- Frame and guide of a ball screw axis, straight within 0.02 mm. Heights are from the machine plate, widths from the centreline.
- Plate: M3 threads, two rows 18 mm apart, three per row at 60 mm pitch. Screw heads are 5.5 across, 3 high.
- Carriage: 46.4 long, 23 wide, underside at 6. A rounded return tube with its strap hangs to 3.8, within 5 of centre at 5 up.
- Guide balls: 2 mm, centred 11.8 out, 10 up. A 0.4 mm wire runs behind them, 13.15 out.
- Travel: 138 mm between bumpers, which with their backing use 15.6 mm of the length.
- Each end holds a housing by four M3 screws, 16 out, 3.5 and 10 up, entering up to 8 mm.
- A sensor rail starts 18.8 out, 6.5 up. A flag passes at 14.3 up.
- Loads: 78 N at 60 mm off centre; 450 N thrust, 13.5 up.
- Indoors, dry; 3,000 a year.

Straightness within 0.02 mm decides the method: the base is ground first, and the ball tracks are ground from it. One U-section runs the full length, so C45 is cold drawn to shape. Only the tracks are induction hardened, which leaves the threads soft.

- **Length:** 138 + 46.4 + 15.6 = 200 mm.
- **Tracks:** gothic arches touch the balls at 45 degrees, so one row per side carries load up, down and sideways. A 0.8 mm slot behind each clears the wire.
- **Base:** it stands on two strips. The rest is relieved by 0.5 mm and needs no grinding.
- **Floor:** it lies at 5 mm. Counterbores go down to 2 mm, so the screw heads end flush, 1 mm under the carriage. A trough at 3.4 mm clears the return tube.
- **Walls:** 14 mm high, to pass under the flag. Above 6.5 mm the width drops from 40 to 37.4 mm to clear the sensor rail.
- **Ends:** threads 9 mm deep take the 8 mm of screw. Coned track mouths lead the balls in.

CAD program (build123d, mm):

```python
"""Rail."""

from math import sqrt
from build123d import *

RAIL_L, RAIL_W, RAIL_H = 200, 40, 14
DATUM_H, UPPER_W = 5.5, 37.4  # ground side bands, and the width above them
PAD_IN, PAD_OUT, RELIEF = 3, 14.5, 0.5  # the two ground strips that it stands on
CHANNEL_W, FLOOR, ROOT_R = 24.2, 5, 0.5
TROUGH_W, TROUGH_Z = 11.5, 3.4  # clears the return tube
BASE_PITCH, BASE_ROWS, BASE_SINK, BASE_CBORE, BASE_SEAT = 60, 18, 4, 6, 2  # ISO 4762 M3
JOINT_HOLES = [(y, z) for y in (-16, 16) for z in (3.5, 10)]
JOINT_THREAD = 9
GUIDE_BALL = 2
RACE_Y, RACE_Z = 11.8, 10
RACE_R, LEAD_IN = 1.04, 2.6  # arcs of the gothic arch; width of the coned mouths that lead the balls into the tracks
RACES = [(-RACE_Y, RACE_Z), (RACE_Y, RACE_Z)]
WIRE_SLOT_W, WIRE_SLOT_Y = 0.8, 13.6
PITCH = {2: 0.4, 2.5: 0.45, 3: 0.5}
CLEAR = {2: 2.4, 2.5: 2.9, 3: 3.4}
DOWN = (Align.CENTER, Align.CENTER, Align.MAX)


def end_face(x, way):
    """A face across the rail, looking along way; its x lies along the rail's y, with the sign of way, and its y points up."""
    return Plane(origin=(x, 0, 0), x_dir=(0, way, 0), z_dir=(way, 0, 0))


def blind_hole(d, depth):
    Cylinder(d / 2, depth, align=DOWN, mode=Mode.SUBTRACT)
    with Locations((0, 0, -depth)):
        Cone(0, d / 2, 0.3 * d, align=DOWN, mode=Mode.SUBTRACT)


def drill_depth(size, thread):
    return thread + 2 * PITCH[size]


def tapped_hole(size, thread):
    Cylinder(size / 2, thread, align=DOWN, mode=Mode.SUBTRACT)
    blind_hole(size - PITCH[size], drill_depth(size, thread))


def countersink(d):
    Cone(0, d / 2, d / 2, align=DOWN, mode=Mode.SUBTRACT)


def gothic_arch(flank, radius):
    """Four arcs round a ball: they touch it at 45 degrees, flank from its centre, and leave it no play."""
    shift = (radius - flank) / sqrt(2)
    tip = sqrt(radius**2 - shift**2) - shift
    tips = [(tip, 0), (0, -tip), (-tip, 0), (0, tip)]
    with BuildSketch() as arch:
        with BuildLine():
            for start, end in zip(tips, tips[1:] + tips[:1]):
                RadiusArc(start, end, radius)
        make_face()
    return arch.sketch


def rail_section(stock=0):
    """The drawn section; stock is left on the faces that are ground."""
    side, upper, inner = RAIL_W / 2 + stock, UPPER_W / 2, CHANNEL_W / 2
    with BuildSketch() as section:
        Polygon((0, RELIEF), (PAD_IN, RELIEF), (PAD_IN + 0.2, -stock), (PAD_OUT - 0.2, -stock), (PAD_OUT, RELIEF),
                (side - 0.5, RELIEF), (side, RELIEF + 0.5), (side, DATUM_H), (upper, DATUM_H + 1),
                (upper, RAIL_H - 0.5), (upper - 0.5, RAIL_H), (inner + 0.5, RAIL_H), (inner, RAIL_H - 0.5), (inner, FLOOR),
                (TROUGH_W / 2, FLOOR), (TROUGH_W / 2 - FLOOR + TROUGH_Z, TROUGH_Z), (0, TROUGH_Z), align=None)
        fillet(section.vertices().sort_by_distance((inner, FLOOR))[0], ROOT_R)
        with Locations((RACE_Y, RACE_Z)):
            add(gothic_arch(GUIDE_BALL / 2 - stock, RACE_R - stock), mode=Mode.SUBTRACT)
            Rectangle(2 * (WIRE_SLOT_Y - RACE_Y), WIRE_SLOT_W, mode=Mode.SUBTRACT)
        mirror(about=Plane.YZ)
    return section.sketch


with BuildPart() as rail:
    with BuildSketch(Plane.YZ):
        add(rail_section())
    extrude(amount=RAIL_L)
    with Locations((RAIL_L / 2, 0, RAIL_H)), GridLocations(BASE_PITCH, BASE_ROWS, 3, 2):
        CounterBoreHole(CLEAR[3] / 2, BASE_CBORE / 2, RAIL_H - BASE_SEAT)
    with Locations(Location((RAIL_L / 2, 0, 0), (180, 0, 0))), GridLocations(BASE_PITCH, BASE_ROWS, 3, 2):
        countersink(BASE_SINK)
    with Locations(end_face(0, -1), end_face(RAIL_L, 1)):
        with Locations(*JOINT_HOLES):
            tapped_hole(3, JOINT_THREAD)
        with Locations(*RACES):
            countersink(LEAD_IN)

result = rail.part
```
